A welding robot's forearm joins a turning shaft to the wrist while a torch hose in 28 mm conduit runs along its axis and stays open to view on one side. From the centre of its rear face, where the shaft brings a Ø100 spigot, twelve M5 screws on a 120 mm circle and, midway between two of them toward the motor, a Ø5 dowel, the wrist's face lies 568 mm ahead, 60 to 150 to that same side and ±68 high, with four M6 screws 74 and 136 aside, ±60 high, and two Ø6 pins 105 aside, ±59 high; a motor, 60 square and 120 long, reaches back from it, centred 99 aside. A fixed Ø58 bush on the axis, 139 to 149 ahead, needs a running seat, and cable plugs inside must be reached by hand. The wrist's face is that of a 10 mm plate, which carries the motor; the M6 screws go through forearm and plate into the wrist. The cables come in through the shaft in a 10 mm bundle, whose clip needs an M5 thread 326 ahead, on a face 84 aside. Two M8 threads on top, 330 and 360 ahead and 96 aside, are for the user's equipment, and a Ø4 hole in the collar's open side, 12 ahead, takes a pin of the gauge that sets the shaft's zero. It bears 170 N m of twist and 1000 of bending, keeps within 170 mm on the motor's side and 80 elsewhere, and 300 are made a year.

The hose wants the axis and the motor wants room beside it. The forearm therefore starts as a round collar of Ø132, and from 145 mm on it goes over into a hollow beam on one side only, with the hose lying bare next to it.

That shape, closed and curved, suits a cored sand casting. A356 keeps it light at the arm's far end. The walls of the beam are mostly 6 to 10 mm in its front half and thicker toward the collar, but for the one beside the hose, which thins that way from about 9 to 6. Bending is hardest sideways just ahead of the collar, where the beam is only 57 mm wide: there the full load gives 1 000 000 / 26 000 mm³ = 38 MPa. A356-T6 yields at about 165 MPa, so stiffness and casting set the walls, not strength.

Both ends are machined, and the collar's front wall is bored to 58.5 for the bush. An opening of 140 x 56 in the beam's outer wall lets a hand reach the plugs, and its raised rim takes a cover. The opening costs some stiffness in twist, which is why it is no higher than 56 in a beam about 108 high.

CAD program (build123d, mm):

```python
"""Forearm. x runs forward along the shaft's axis, y toward the motor and z up; the centre of the rear face is at x = 240.
The x of the wrist's screws and pins is counted from the wrist's centre, at x = 938."""

import math
from dataclasses import dataclass, replace
from build123d import *

X, Y, Z = Vector(1, 0, 0), Vector(0, 1, 0), Vector(0, 0, 1)
PITCH = {3: 0.5, 4: 0.7, 5: 0.8, 6: 1, 8: 1.25, 10: 1.5, 12: 1.75, 16: 2}  # ISO 261 coarse
CLEARANCE = {3: 3.4, 4: 4.5, 5: 5.5, 6: 6.6, 8: 9, 10: 11, 12: 13.5, 16: 17.5}  # ISO 273 medium
COUNTERBORE = {3: 6.5, 4: 7.5, 5: 9.5, 6: 11, 8: 15, 10: 18, 12: 20, 16: 36}
DRAFT = 1.5
LEAD_IN = 0.5
FIT = True  # a seat with a lead-in; up to 100 across it is bored to H7
CUP_FIT = False  # the same without the lead-in, for the running seat of the bush


@dataclass
class Holes:
    """Like holes, from their mouths inward against out. A thread is drawn plain, at its major diameter."""
    points: list
    out: Vector
    d: float
    depth: float
    through: bool = False
    thread: float = 0
    sunk: tuple = ()
    reamed: bool = False
    flat: bool = False
    fine: float = 0

    @property
    def pitch(self):
        return self.fine or PITCH[self.d]

    @property
    def drill(self):
        return round(self.d - self.pitch + 0.01, 1) if self.thread else self.d

    @property
    def places(self):
        return [Plane(Vector(p), z_dir=self.out).location for p in self.points]

    @property
    def reversed(self):
        return replace(self, points=[Vector(p) - self.out * self.depth for p in self.points], out=-self.out, sunk=())

    @property
    def spot_faces(self):
        return Holes(self.points, self.out, *self.sunk, flat=True)

    @property
    def profile(self):
        r, core = self.d / 2, self.drill / 2
        mouth = [(self.sunk[0] / 2, 0), (self.sunk[0] / 2, -self.sunk[1]), (r, -self.sunk[1])] if self.sunk else [(r, 0)]
        if self.through or self.flat:
            return [(0, 0), *mouth, (r, -self.depth), (0, -self.depth)]
        run_out = [(r, -self.thread), (core, -self.thread)] if self.thread else []
        return [(0, 0), *mouth, *run_out, (core, -self.depth), (0, -self.depth - 0.6 * core)]


@dataclass
class Bore:
    """A stepped round pocket: (diameter, depth from the mouth[, FIT]), widest first. Seats have a lead-in."""
    at: tuple
    out: Vector
    steps: list

    @property
    def places(self):
        return [Plane(Vector(self.at), z_dir=self.out).location]

    @property
    def profile(self):
        points, top = [(0, 0)], 0
        for d, depth, *fit in self.steps:
            points += [(d / 2 + LEAD_IN, -top), (d / 2, -top - LEAD_IN)] if any(fit) else [(d / 2, -top)]
            points.append((d / 2, -depth))
            top = depth
        return points + [(0, -top)]


@dataclass
class Bolts:
    """A screwed joint: points on the joint face, out toward the heads, and the grip under the heads."""
    points: list
    out: Vector
    size: int
    length: int
    grip: float
    sunk: float = 0
    head: str = "ISO4762"
    grade: str = ""

    def lifted(self, height):
        return [Vector(p) + self.out * height for p in self.points]

    @property
    def name(self):
        return f"{self.head} M{self.size}x{self.length} {self.grade}".strip()

    @property
    def seats(self):
        return [Plane(p, z_dir=self.out).location for p in self.lifted(self.grip)]

    @property
    def clear(self):
        sunk = (COUNTERBORE[self.size], self.sunk) if self.sunk else ()
        return Holes(self.lifted(self.grip + self.sunk), self.out, CLEARANCE[self.size], self.grip + self.sunk, True, sunk=sunk)

    @property
    def tapped(self):
        thread = math.ceil(self.length - self.grip + 1.6 * PITCH[self.size])
        return Holes(self.points, self.out, self.size, thread + math.ceil(2 * PITCH[self.size]), thread=thread)

    def tapped_through(self, wall):
        return Holes(self.points, self.out, self.size, wall, True, wall)


@dataclass
class Dowels:
    """Pins across a joint face, half in each piece; out points away from the piece that they are pressed into."""
    points: list
    out: Vector
    d: int
    length: int
    toward: Vector = None  # the way in which a diamond pin's head is relieved

    @property
    def round(self):
        return replace(self, points=self.points[:1])

    def diamond(self, spigot=None):
        """The last pin only sets the angle: it is relieved toward the spigot, or the round pin, that locates the joint."""
        return replace(self, points=self.points[-1:], toward=Vector(spigot or self.points[0]) - self.points[-1])

    @property
    def seats(self):
        return Holes(self.points, self.out, self.d, self.length / 2 + 2, reamed=True)

    @property
    def mates(self):
        return replace(self.seats, out=-self.out)

    def mates_through(self, wall):
        return replace(self.mates, depth=wall, through=True)


@dataclass
class Clip:
    """A cushioned P-clip: foot is the point of the face under its loop, and its screw lies toward along x up."""
    foot: tuple
    up: Vector
    along: Vector
    d: float
    screw: int = 10

    @property
    def centre(self):
        return Vector(self.foot) + self.up * (self.d / 2 + CLIP_BAND)

    @property
    def eye(self):
        return Vector(self.foot) + self.along.cross(self.up) * (self.d / 2 + CLIP_REACH)

    @property
    def place(self):
        return Plane(Vector(self.foot), x_dir=self.along.cross(self.up), z_dir=self.up).location

    @property
    def bolt(self):
        return Bolts([self.eye], self.up, 5, self.screw, CLIP_BAND)


def polar(radius, angle):
    return radius * math.cos(math.radians(angle)), radius * math.sin(math.radians(angle))


def ring(centre, axis, pcd, count, start=0, skip=()):
    """Points on a circle about X (from +Y to +Z), Y (from +X to +Z) or Z (from +X to +Y)."""
    u, v = (Y, Z) if axis.X else (X, Z) if axis.Y else (X, Y)
    spots = [polar(pcd / 2, start + 360 * k / count) for k in range(count) if k not in skip]
    return [Vector(centre) + u * a + v * b for a, b in spots]


def spots(centre, axis, pcd, *angles):
    return [ring(centre, axis, pcd, 1, angle)[0] for angle in angles]


def zero_hole(at, out):
    """Each axis has one in both its links. At its zero the two lie parallel, in one plane with the axis, and take the pins of the setting gauge."""
    return Holes([at], Vector(out), 4, 7, reamed=True)


CLIP_BAND = 2
CLIP_REACH = 8
FOREARM_BUNDLE_D = 10
HUB_LID_T = 2
HOSE_BUSH_D = 58
COLLAR_R, COLLAR_X, COLLAR_END, FOREARM_END = 66, 240, 385, 808
FOREARM_ROWS = [(236, -66, 66, 66, 2), (255, -66, 66, 66, 2), (280, -66, 66, 66, 2), (330, -66, 70, 66, 2), (385, -65, 86, 66, 2.1), (440, -46, 110, 64, 2.4),
                (500, -12, 133, 60, 2.9), (560, 20, 146, 56, 3.5), (620, 40, 149, 54, 4), (680, 50, 149, 53, 4.5), (740, 54, 149, 52, 5),
                (800, 55, 149, 52, 5)]  # x, from y, to y, half height, fullness
FOREARM_ROOM = [(315, 26, 53, 20, 2), (350, 33, 66, 28, 2.2), (385, 36, 77, 34, 2.4), (440, 44, 102, 40, 2.6), (500, 52, 126, 44, 3), (560, 56, 139, 46, 3.5),
                (620, 60, 142, 46, 4), (680, 63, 143, 46, 4.5), (740, 65, 143, 46, 5), (780, 65.5, 143.5, 46, 5), (815, 66, 144, 46, 5)]
FOREARM_SCOOP = [(COLLAR_END, -90), (COLLAR_END, 30, 3), (480, 44, 300), (790, 59), (830, 59), (830, -90)]
HATCH = (620, 152, 170, 84, 140, 56)  # x, face y, length and height of the pad, of the opening
SHAFT4_PCD = 120
SHAFT4_BOLTS = Bolts(ring((COLLAR_X, 0, 0), X, SHAFT4_PCD, 12, 15), -X, 5, 20, 10)
SHAFT4_DOWEL = Dowels(spots((COLLAR_X, 0, 0), X, SHAFT4_PCD, 0), -X, 5, 12)
GUIDE_JOURNAL = Bore((COLLAR_END - 16, 0, 0), -X, [(HOSE_BUSH_D + 0.5, 20, CUP_FIT)])  # runs on the fixed bush
COLLAR_ZERO = zero_hole((252, -COLLAR_R - 1, 0), -Y)
HATCH_BOLTS = Bolts([(HATCH[0] + x, HATCH[1], z) for x, z in ((-77, 0), (77, 0), (-35, 35), (35, 35), (-35, -35), (35, -35))], Y, 4, 8, HUB_LID_T, head="ISO7380")
COLLAR_BORE = Bore((COLLAR_X, 0, 0), -X, [(100, 5, FIT)])
FOREARM_CLIP = Clip((566, 84, 8), Y, -X, FOREARM_BUNDLE_D)
FOREARM_EQUIPMENT = Holes([(x, 96, 58) for x in (570, 600)], Z, 8, 14, True, 14)
WRIST_OUT = 150
WRIST_BACK = -120
MOTOR_PLATE_T = 10
JOINT_Y, JOINT_H = (60, WRIST_OUT), 136
WRIST_BOLTS = Bolts([(WRIST_BACK, y, z) for y in (74, 136) for z in (-60, 60)], -X, 6, 35, 22)
WRIST_DOWELS = [(WRIST_BACK, 105, z) for z in (-59, 59)]


def at_x(x):
    """Sketch plane across X: its coordinates are y and z, and it faces +X."""
    return Plane.YZ.offset(x)


def at_y(y):
    """Sketch plane across Y: its coordinates are x and z, and it faces -Y."""
    return Plane.XZ.offset(-y)


def at_z(z):
    return Plane.XY.offset(z)


def outline(corners):
    """A polygon through (u, v), rounded where a corner has a third number."""
    twice_area = sum(a[0] * b[1] - a[1] * b[0] for a, b in zip(corners, [*corners[1:], corners[0]]))
    with BuildSketch() as sketch:
        Polygon(*[c[:2] for c in corners][::1 if twice_area > 0 else -1], align=None)
        for corner in corners:
            if len(corner) > 2:
                fillet(sketch.vertices().sort_by_distance((*corner[:2], 0))[0], corner[2])
    return sketch.sketch


def oblong(u0, u1, v0, v1, radius=0):
    return outline([(u, v, radius) if radius else (u, v) for u, v in ((u0, v0), (u1, v0), (u1, v1), (u0, v1))])


def stadium(u, v, length, width, angle=0):
    with BuildSketch() as sketch:
        with Locations((u, v)):
            SlotOverall(length, width, rotation=angle)
    return sketch.sketch


def lean(length):
    return length * math.tan(math.radians(DRAFT))


def drafted(sketch, plane, height, edge=0, angle=DRAFT):
    """A sketch drawn out from a parting plane with draft, backward if height is negative, with its far edge rounded."""
    with BuildPart() as prism:
        extrude(sketch, abs(height), taper=angle)
        if edge:
            fillet(prism.edges().group_by(Axis.Z)[-1], edge)
        if height < 0:
            mirror(about=Plane.XY, mode=Mode.REPLACE)
    return plane.location * prism.part


def turned(profile, axis=Z, centre=(0, 0, 0)):
    """A profile of (radius, station along the axis) revolved about an axis through centre."""
    radial = -Z if axis.X or axis.Y else X
    with BuildPart() as body:
        revolve(Plane(centre, x_dir=radial, z_dir=radial.cross(axis)) * outline(profile), Axis(centre, axis))
    return body.part


def cut(*features, shift=(0, 0, 0)):
    """Takes holes and bores out of the part being built."""
    tools = [(turned(feature.profile), feature.places) for feature in features]
    add([Pos(shift) * place * tool for tool, places in tools for place in places], mode=Mode.SUBTRACT)


def section(x, y0, y1, half, fullness):
    """A rounded section across X that leans in from z = 0 by the draft; fullness 2 is an ellipse."""
    y, wide, edges = (y0 + y1) / 2, (y1 - y0) / 2, []
    for way in (1, -1):
        points = []
        for k in range(17):
            c, s = polar(1, 180 * k / 16)
            r = (abs(c) ** fullness + abs(s) ** fullness) ** (-1 / fullness)
            points.append(Vector(x, y + (wide - lean(half) * r * s * min(fullness - 2, 1)) * r * c, way * half * r * s))
        edges.append(Edge.make_spline(points, parameters=list(range(17))))
    return Face(Wire(edges))


def flowing(rows):
    with BuildPart() as body:
        loft([section(*row) for row in rows])
    return body.part


def forearm_casting(stock=0):
    x, face, length, height = HATCH[:4]
    with BuildPart() as body:
        add(flowing(FOREARM_ROWS))
        if not stock:
            split(bisect_by=at_x(COLLAR_X), keep=Keep.TOP)
        for way in (1, -1):  # the scoop that lays the torch hose bare
            high = [(c[0] - lean(80), c[1] + lean(80), *c[2:]) for c in FOREARM_SCOOP]
            loft([outline(FOREARM_SCOOP), at_z(way * 80) * outline(high)], ruled=True, mode=Mode.SUBTRACT)
        flange = oblong(FOREARM_END - 16, FOREARM_END + 5, *JOINT_Y, 4)
        add([drafted(flange, Plane.XY, way * JOINT_H / 2, 2) for way in (1, -1)])
        rim = body.edges().filter_by(GeomType.BSPLINE).filter_by_position(Axis.X, COLLAR_END - 10, 790).filter_by(lambda e: abs(e.center().Z) > 35 and e.center().Y < JOINT_Y[0])
        fillet(rim, 3)
        extrude(at_y(face + stock) * stadium(x, 0, length, height), 36 + stock)
        fillet(body.edges(Select.NEW), 2.5)
        add(drafted(stadium(585, 96, 56, 26), at_z(40), 18, 2))
        fillet(body.edges(Select.NEW), 2)
        if not stock:
            split(bisect_by=at_x(FOREARM_END), keep=Keep.BOTTOM)
    return body.part


def forearm_room():
    """The collar's bore and the hollow of the beam."""
    x, y, z = FOREARM_CLIP.foot
    with BuildPart() as room:
        add(flowing(FOREARM_ROOM))
        add(turned([(0, 228), (46, 228), (46, 262), (56, 275, 10), (56, COLLAR_END - 14, 10), (26, COLLAR_END - 14), (26, COLLAR_END + 3), (0, COLLAR_END + 3)], X))
        extrude(at_y(y) * stadium(x, z - 8, 36, 18, 90), 36, mode=Mode.SUBTRACT)
    return room.part


FOREARM_JOINT_HOLES = [Holes([(FOREARM_END, y, z) for _, y, z in WRIST_BOLTS.points], X, CLEARANCE[6], 16, True),
                       Holes([(FOREARM_END, y, z) for _, y, z in WRIST_DOWELS], X, 6, 9, reamed=True)]
HATCH_HOLES = HATCH_BOLTS.tapped_through(20)
FOREARM_SPOT_X = FOREARM_END + MOTOR_PLATE_T - WRIST_BOLTS.grip

x, face, _, _, length, height = HATCH
with BuildPart() as forearm:
    add(forearm_casting())
    add(forearm_room(), mode=Mode.SUBTRACT)
    extrude(at_y(face) * stadium(x, 0, length, height), 22, mode=Mode.SUBTRACT)
    for way in (1, -1):  # seats of the wrist's screws
        extrude(at_z(way * 54) * oblong(FOREARM_SPOT_X - 8, FOREARM_SPOT_X, 50, 160), way * 20, mode=Mode.SUBTRACT)
    cut(COLLAR_BORE, GUIDE_JOURNAL, SHAFT4_BOLTS.tapped, SHAFT4_DOWEL.seats, COLLAR_ZERO, HATCH_HOLES, FOREARM_CLIP.bolt.tapped, FOREARM_EQUIPMENT, *FOREARM_JOINT_HOLES)

result = forearm.part
```
